Inside our gas abatement cabinet a 114.3 mm exhaust pipe runs level, its axis 100.5 mm above the sheet floor. It reaches 200 °C, and the riser that joins it is hotter still. Fuel valves stand on one side and electrics on the other. Each side needs a screen against the radiation, about 500 mm long, so we need 200 a year.

The floor has three M4 threads on each side, 64 mm from the pipe's centre plane and 140 mm apart. Measure along the pipe from the middle one. The valves and electrics begin 92 mm from the centre plane. Those on the floor are up to 105 mm high; the other electrics hang on the far side of a steel plate 215 mm high. The riser has a jacket of its own, which begins 162.5 mm above the floor.

The pipe's own foot, reaching 70 mm to each side, stands on the floor from 213 to 251 mm towards the inlet. A bundle of wires crosses the floor at 192 mm on the same side, up to 12 mm high. At the outlet end a saddle begins at 284 mm.

Radiation travels in straight lines, so the screen only has to stand between pipe and neighbours. Its web rises 160 mm from the floor, just over the pipe's top at 157.7 mm, with 17 mm of air between it and the pipe. Higher up, the jacket screens the riser, and the steel plate, which looks over our screen, shields the electrics behind it. Bare 304 needs no paint beside that heat, and 0.8 mm is enough for a sheet that carries only itself.

It is laser-cut, 508 mm long, and folded twice. The foot turns in towards the pipe and takes three screws in 4.5 mm holes. The lip at the top turns out by 12 mm and stiffens the long free edge; it ends 87 mm from the centre plane, 5 mm short of the nearest parts.

The foot is 330 mm long. Beyond it, at both ends, the web stands 22 mm off the floor. A full-length foot would run into the pipe's foot and lie across the wires. Only one end needs that gap, but with both alike the same piece, turned round, fits either side.

The model, in CadQuery:

```python
"""Heat shield."""

import cadquery as cq

CLEAR = {4: 4.5, 5: 5.5, 6: 6.6, 8: 9}
SHIELD_LONG = 508
SHIELD_HIGH = 160
SHIELD_T = 0.8
SHIELD_SCREWS = (-140, 0, 140)
SHIELD_TOE, SHIELD_WEB, SHIELD_LIP = -8, 11, 23  # from the screws
SHIELD_FOOT, SHIELD_ARCH = 330, 22  # beyond its foot it stands clear of the pipe's foot and the wires on the floor

back, front = SHIELD_WEB - SHIELD_T / 2, SHIELD_WEB + SHIELD_T / 2
under, top = SHIELD_HIGH - SHIELD_T / 2, SHIELD_HIGH + SHIELD_T / 2

shield = (
    cq.Workplane("YZ")
    .polyline([
        (SHIELD_TOE, 0), (front, 0), (front, under), (SHIELD_LIP, under),
        (SHIELD_LIP, top), (back, top), (back, SHIELD_T), (SHIELD_TOE, SHIELD_T),
    ])
    .close()
    .extrude(SHIELD_LONG / 2, both=True)
)

# bent at an inner radius of the sheet's thickness
for y, z, r in (
    (back, SHIELD_T, SHIELD_T),
    (front, 0, 2 * SHIELD_T),
    (front, under, SHIELD_T),
    (back, top, 2 * SHIELD_T),
):
    shield = shield.edges(cq.selectors.NearestToPointSelector((0, y, z))).fillet(r)

arch_x = (SHIELD_FOOT / 2 + SHIELD_LONG) / 2
arches = (
    cq.Workplane("XY")
    .pushPoints([(side * arch_x, (SHIELD_TOE + SHIELD_LIP) / 2) for side in (-1, 1)])
    .rect(SHIELD_LONG - SHIELD_FOOT / 2, SHIELD_LIP - SHIELD_TOE)
    .extrude(SHIELD_ARCH)
)
screws = (
    cq.Workplane("XY")
    .pushPoints([(x, 0) for x in SHIELD_SCREWS])
    .circle(CLEAR[4] / 2)
    .extrude(SHIELD_T)
)

result = shield.cut(arches).cut(screws)
```
